An indoor pet robot has a gear case beside each track. This part closes its inner side and carries the inner ends of its pins. Sizes in mm: z outward from the robot's middle, x backward from midway between the axles, y from the axle line.
- Frame plate at z 19.7, with a lip 1.2 high on a slot outline of radius 11.6 about x −37 and 7.
- Frame posts for 1.7 mm tapping screws end at z 6.6, at x/y −31.1/±9.5 and 16.4/0.
- 2 mm pins at x −25.25, −13.5 and −1.75 start at z 5, 5.65 and 6.3; their gears, radius 9.1, start at z 7.4, 10 and 12.6. The first pin takes 18 N at stall, shared with the frame.
- Output gear at x −37 starts at z 5.4.
- Motor shaft, 2 mm, at x 10, ends at z 12.1; its pinion, from z 15, must not creep off.
- A screwdriver needs z 0 to 3 free at x −36 and 0.
- Shed hair outside, grease inside. 200,000 a year.

Hair has to stay out and five shafts lie in one row, so the cover is a single slot-shaped cup that slips over the frame's lip with 0.1 mm to spare. It is moulded in ABS with 1.3 mm walls and parted at its rim. Its outer radius of 13 mm leaves room for the screw posts beside the gears.

The floor's outer face lies at z 3.5, which keeps the screwdriver's way free. From the floor rise three bosses, each ending 0.15 mm short of its gear to set the end play. Their 2.1 mm bores hold the pins. The shallowest grips about 2 mm, so even the whole 18 N gives under 5 MPa.

A longer tube ends 0.4 mm from the motor's pinion. The shaft runs free in its bore, and a pinion that creeps meets the tube before it leaves its mesh. Three sunk seats take the screw heads below the surface. A half barrel of 10 mm radius stands on the floor toward the other cover, between the two screwdriver ways.

The part in build123d (millimetres):

```python
"""Gear cover. The inner half of the gear case, whose nose is the drum. Along z from the robot's middle; x runs backward.
The constants and their notes keep the robot's axes: its x, y and z are z, x and y here."""

import math
from build123d import *

GAP = 0.2  # between mouldings
SLIP = 0.1  # a side, at spigots and lips
ROOT = 0.6  # inside corners
RIB_ROOT = 0.4  # at ribs and bosses
LEAD = 0.3  # lead-in of bores and spigots
DRAFT = 0.6  # degrees
SLOPE = math.tan(math.radians(DRAFT))
SMALL_CLEAR = 1.9
SMALL_SINK = 3.6
Z = Vector(0, 0, 1)
AXLE_Y, AXLE_Z = 37, 16.5
PLATE_X = 19.7
DRUM_X, DRUM_R, DRUM_WALL, CASE_END_Y = 3.5, 13, 1.3, 7
BARREL_Y, BARREL_R = -15.5, 10
MODULE = 0.5
PINION_TEETH = 12
GEAR_TEETH = 35
STAGES = 4
CENTRES = MODULE * (PINION_TEETH + GEAR_TEETH) / 2
GEAR_STEP = 2.6
GEAR_X = 7.4
END_PLAY = 0.15
PIN_D = 2
GEAR_PINS = [(-AXLE_Y + (k + 1) * CENTRES, GEAR_X + k * GEAR_STEP, 5 + 0.65 * k) for k in range(STAGES - 1)]  # y, gear's x, pin's x
GEAR_HUB_D = 4.6
CASE_SCREWS = [(-AXLE_Y + CENTRES / 2, AXLE_Z + 9.5), (-AXLE_Y + CENTRES / 2, AXLE_Z - 9.5), (16.4, AXLE_Z)]
CASE_SEAT_X, CASE_POST_X = 5.3, 6.6
MOTOR_Y = -AXLE_Y + STAGES * CENTRES
PINION_X = 15


def peg(foot, way, d, length):
    """A drafted post or core pin, d across at its tip."""
    return Solid.make_cone(d / 2 + length * SLOPE, d / 2, length, Plane(foot, z_dir=way))


def rod(foot, way, d, length):
    return Solid.make_cylinder(d / 2, length, Plane(foot, z_dir=way))


def bore(mouth, way, d, depth, lead=LEAD, slope=0.0):
    """A hole with a lead-in at its mouth."""
    line = Wire.make_polygon([(0, 0, 0), (d / 2 + lead, 0, 0), (d / 2, 0, lead), (d / 2 - depth * slope, 0, depth), (0, 0, depth)])
    return Plane(mouth, z_dir=way) * Solid.revolve(Face(line), 360, Axis.Z)


def inside_corners(part, where=lambda p: True):
    """The edges at which two faces meet in a sharp hollow; where picks among them by their middles."""
    sides = {}
    for face in part.faces():
        for edge in face.edges():
            sides.setdefault(edge, []).append((face, edge))
    corners = []
    for (first, edge), (second, _) in (pair for pair in sides.values() if len(pair) == 2):
        if where(middle := edge @ 0.5):
            a, b = first.normal_at(middle), second.normal_at(middle)
            if a.get_angle(b) > 20 and a.cross(b).dot(edge % 0.5) < 0:
                corners.append(edge)
    return ShapeList(corners)


def case_section(r):
    with BuildSketch() as section:
        SlotCenterToCenter(CASE_END_Y + AXLE_Y, 2 * r)
    return section.sketch.moved(Pos((CASE_END_Y - AXLE_Y) / 2, 0))


floor = DRUM_X + DRUM_WALL
screws = [(y, z - AXLE_Z) for y, z in CASE_SCREWS]
with BuildPart() as cover:
    with BuildSketch(Plane.XY.offset(PLATE_X)):
        add(case_section(DRUM_R))
    extrude(amount=DRUM_X - PLATE_X, taper=DRAFT)
    fillet(cover.edges().group_by(Axis.Z)[0], 0.8)
    with BuildSketch(Plane.XY.offset(PLATE_X)):
        add(case_section(DRUM_R - DRUM_WALL))
    extrude(amount=floor - PLATE_X, taper=DRAFT, mode=Mode.SUBTRACT)
    fillet(cover.edges().filter_by_position(Axis.Z, floor - 0.01, floor + 0.01), ROOT)
    # Half of the barrel between the drums
    barrel, high = (BARREL_Y, 0, DRUM_X), DRUM_X - SLIP
    add(peg(barrel, -Z, 2 * BARREL_R, high) - peg((BARREL_Y, 0, SLIP), Z, 2 * (BARREL_R - DRUM_WALL), high))
    fillet(inside_corners(cover.part), ROOT)
    # Bosses for the screws and the gear pins, and a tube that keeps the pinion on the motor's shaft
    keeper = PINION_X - 2 * GAP
    add([peg((y, 0, floor), Z, 2 * PIN_D, x - END_PLAY - floor) for y, x, _ in GEAR_PINS])
    add(peg((MOTOR_Y, 0, floor), Z, GEAR_HUB_D, keeper - floor))
    fillet(inside_corners(cover.part), RIB_ROOT)
    add([peg((*at, floor), Z, SMALL_SINK + 2.1, CASE_POST_X - floor) for at in screws])
    holes = [bore((y, 0, x - END_PLAY), -Z, PIN_D + SLIP, x - END_PLAY - start + 0.1) for y, x, start in GEAR_PINS]
    holes += [peg((MOTOR_Y, 0, keeper), -Z, PIN_D + 0.5, keeper - floor)]
    holes += [
        hole
        for at in screws
        for hole in (rod((*at, DRUM_X), Z, SMALL_SINK, CASE_SEAT_X - DRUM_X), rod((*at, DRUM_X), Z, SMALL_CLEAR, 4))
    ]
    add(holes, mode=Mode.SUBTRACT)

result = cover.part
```
